- A cross tube in a carrier's load deck, in which two telescopic slides of 24 mm tube run, one from each end. One guides its side of the deck and is locked here; the other only floats.
- Datum: the deck's middle, x toward the guiding slide.
- Bought bushes for 24 mm in 30 mm telescopic tubes sit in the mouth at the guiding end, with a 2 mm flange. The closed side strip stops against that flange at x = 266.5.
- At the other end, the floating slide's tip stands at x = -303.5 when drawn out, and must stay inside. A hinge tube begins at x = -335.5; a 2 mm bush flange goes there too. The side strip at this end has a notch that passes over a 30 mm tube with 1.5 mm to spare.
- From below, M8 threaded bosses with 12 mm pilots: a stop screw at x = 60, a clamp screw at x = 240.
- Load: the drawn slide presses with about 0.7 kN at the mouth and 0.35 kN at its inner end.
- Outdoors. 200 a year.

The bought bushes settle the section: 30 mm tube with a 1.5 mm wall, which leaves a 27 mm bore. In S235 it welds straight to the rest of the deck.

The two ends aren't alike. Toward the guiding slide the tube stops at 264.5 mm, so that the bush's flange meets the strip at 266.5. On the other side the floating slide would drop out of an equally short tube, because its tip comes out to 303.5 mm. I run the sleeve on to 332 mm there, which keeps 28.5 mm of the slide inside. With its flange it ends 1.5 mm short of the hinge tube. The whole length is 596.5 mm.

A 1.5 mm wall can't hold an M8 thread under a clamp screw, so the threads come in welded bosses. The sleeve only gets two 12.1 mm holes through its lower wall to locate them. After welding, the bore is primed and kept free of powder, so that the slides still run.

CAD program (build123d, mm):

```python
"""Locking sleeve. The guiding slide comes in from +x."""

from build123d import *

UP = (Align.CENTER, Align.CENTER, Align.MIN)
CUT = Mode.SUBTRACT
WELD_PLAY = 0.1  # of a tube or bar in the hole that it is welded into
TUBE = 25
SLEEVE = 30
SLEEVE_WALL = 1.5
LINER_FLANGE = 2
INSIDE_W = 676
STRIP_IN = 84
SIDE_SHUT = INSIDE_W / 2 + TUBE / 2
SLEEVE_END = SIDE_SHUT - STRIP_IN - LINER_FLANGE
SLEEVE_REACH = 332  # toward -x, where the floating slide comes in, the sleeve runs on under that side's strip
SIDE_BOSS_X = 240
SIDE_STOP_X = 60
BOSS_PILOT = 12


def on(origin, z=(0, 0, 1), x=None):
    """The place with that origin, z axis and x axis."""
    return Plane(origin=origin, x_dir=x, z_dir=z).location


def drilled(blank, holes):
    """The blank with holes (mouth, direction, diameter, depth)."""
    with BuildPart() as part:
        add(blank)
        for mouth, way, d, depth in holes:
            with Locations(on(mouth, way)):
                Cylinder(d / 2, depth, align=UP, mode=CUT)
    return part.part


def boss_holes(*places):
    return [((x, 0, -SLEEVE / 2), (0, 0, 1), BOSS_PILOT + WELD_PLAY, SLEEVE / 3) for x in places]


length = SLEEVE_REACH + SLEEVE_END
holes = boss_holes(SIDE_STOP_X, SIDE_BOSS_X)
d = SLEEVE
wall = SLEEVE_WALL
start = -SLEEVE_REACH

with BuildPart() as tube:
    with BuildSketch(Plane.YZ.offset(start)):
        Circle(d / 2)
        Circle(d / 2 - wall, mode=CUT)
    extrude(amount=length)

result = drilled(tube.part, holes)
```
